- A cross-member under a camera robot's floor track. It ties two beams together at the right spacing and stands on two feet.
- Measured from the middle of the track.
- Beams: aluminium, 90 mm wide, centred at ±280 mm, with M8 threads in their undersides 36 mm either side of each centre.
- Feet: levelling feet with M12 stems, at ±368 mm.
- The beams need their spacing true to 0.05 mm at every sleeper, with no adjusting on site. Each rail's seat in its beam has a further 0.04 mm of its own.
- Worst load: 8 kN down through one beam.
- The track is carried through 900 mm doorways by hand.
- Dry studio floors.
- 320 a year, sixteen for each track.

Spacing is the real job, so the sleeper sets it and the crew doesn't. Each beam drops into a seat 2 mm deep and 91 mm wide, and is pushed against the wall on the same side. The spare millimetre lets it in. Both seats are milled in one set-up, which is how their floors and walls keep to 0.05 mm.

The bar is 100 mm wide and 25 mm thick. With the whole 8 kN acting 88 mm from a foot, the 23 mm left under a seat, less a bolt hole, sees about 88 MPa, far below the yield of 6061-T6. The thickness also gives the M12 stems two diameters of thread, so they need no inserts.

M8 screws come up from below through four plain holes. The ends taper to 48 mm. At 784 mm long it passes the doorway. I mill it from plate, in a row of vises since there are 320, and anodise it black.

CAD program (CadQuery, mm):

```python
"""Sleeper."""

import cadquery as cq

CLEARANCE = {3: 3.4, 4: 4.5, 5: 5.5, 6: 6.6, 8: 9, 10: 11, 12: 13.5, 20: 22}


def both(v, middle=0):
    return middle - v, middle + v


GAUGE = 560
SLEEPER_W = 100
SLEEPER_T = 25
SLEEPER_TIP = 24
FOOT_SPAN = 736
BEAM_SEAT = 2
SEAT_PLAY = 1
FOOT_STEM = 12
BEAM_W = 90
BEAM_BOLT_Y = 36


def mirrored(half):
    return half + [(-x, y) for x, y in half[::-1]]


def sleeper_outline():
    tip, root = FOOT_SPAN / 2 + SLEEPER_TIP, (GAUGE + BEAM_W) / 2
    return mirrored([(SLEEPER_TIP, -tip), (SLEEPER_W / 2, -root), (SLEEPER_W / 2, root), (SLEEPER_TIP, tip)])


def beam_seats():
    return (
        cq.Workplane("XY", origin=(0, 0, SLEEPER_T - BEAM_SEAT))
        .pushPoints([(0, y + SEAT_PLAY / 2) for y in both(GAUGE / 2)])
        .rect(SLEEPER_W + 40, BEAM_W + SEAT_PLAY)
        .extrude(BEAM_SEAT)
    )


result = (
    cq.Workplane("XY")
    .polyline(sleeper_outline())
    .close()
    .extrude(SLEEPER_T)
    .edges("|Z")
    .edges("<X or >X")
    .fillet(20)
    .edges("|Z")
    .edges("<Y or >Y")
    .fillet(18)
    .cut(beam_seats())
    .faces("<Z")
    .workplane(origin=(0, 0, 0))
    .pushPoints([(0, y) for y in both(FOOT_SPAN / 2)])
    .hole(FOOT_STEM)
    .faces("<Z")
    .workplane(origin=(0, 0, 0))
    .pushPoints([(0, y) for middle in both(GAUGE / 2) for y in both(BEAM_BOLT_Y, middle)])
    .hole(CLEARANCE[8])
)
```
